This closes the rear of a floor-standing control cabinet, and every cable enters through it.

- The cabinet is 630 mm wide and 1,400 mm high outside. Its side walls end at the rear in lips 25 mm wide, turned inward. Floor and roof sheets, 2 mm thick, lie under and over the walls.
- Seven M25 cable glands sit in a row, 70 mm above the cabinet's underside and 60 mm apart, the middle one on the centre line. Their nuts are 32 mm across flats.
- Four 20 mm round spacers are welded inside, 235 mm either side of the centre line, 255 and 1,305 mm above the underside. They carry a mounting plate with switchgear, 19 kg.
- Oil mist must stay out.
- Yearly need: 12.

Nothing here asks for a fold: the side walls bring their own lips, and the load is 19 kg on four points close to the wall. So it is a flat sheet, 2 mm thick, laser-cut with all its holes in one go.

The height is 1,396 mm, which fills the space between floor and roof sheets. The width is 620 mm, 5 mm short of each outer side. That leaves a step for the weld and still laps each lip by 20 mm, so the joint can be closed against mist.

The seven gland holes are 25.5 mm, for a 25 mm thread. At 60 mm pitch the nuts' corners stay 23 mm apart, enough for a spanner. DC01 is cheap and welds and coats well; the sheet is powder-coated with the finished shell.

The model, in build123d:

```python
"""Cabinet back, lying flat: y points up the cabinet, from 700 above its underside, and z = 0 is the outer face."""

from build123d import *

CABINET_W = 630
CABINET_H = 1400
CABINET_T = 2
CABINET_PORTS, CABINET_PORT_Z, GLAND = range(-180, 181, 60), 70, 25


def plate(length, width, t, r=0, holes=(), d=0):
    """A flat blank about the origin, from z = 0 up."""
    with BuildSketch() as blank:
        RectangleRounded(length, width, r) if r else Rectangle(length, width)
        if holes:
            with Locations(*holes):
                Circle(d / 2, mode=Mode.SUBTRACT)
    extrude(blank.sketch, t)


WALL_H = CABINET_H - 2 * CABINET_T

with BuildPart() as back:
    plate(CABINET_W - 10, WALL_H, CABINET_T, 0, [(y, CABINET_PORT_Z - CABINET_H / 2) for y in CABINET_PORTS], GLAND + 0.5)

result = back.part
```
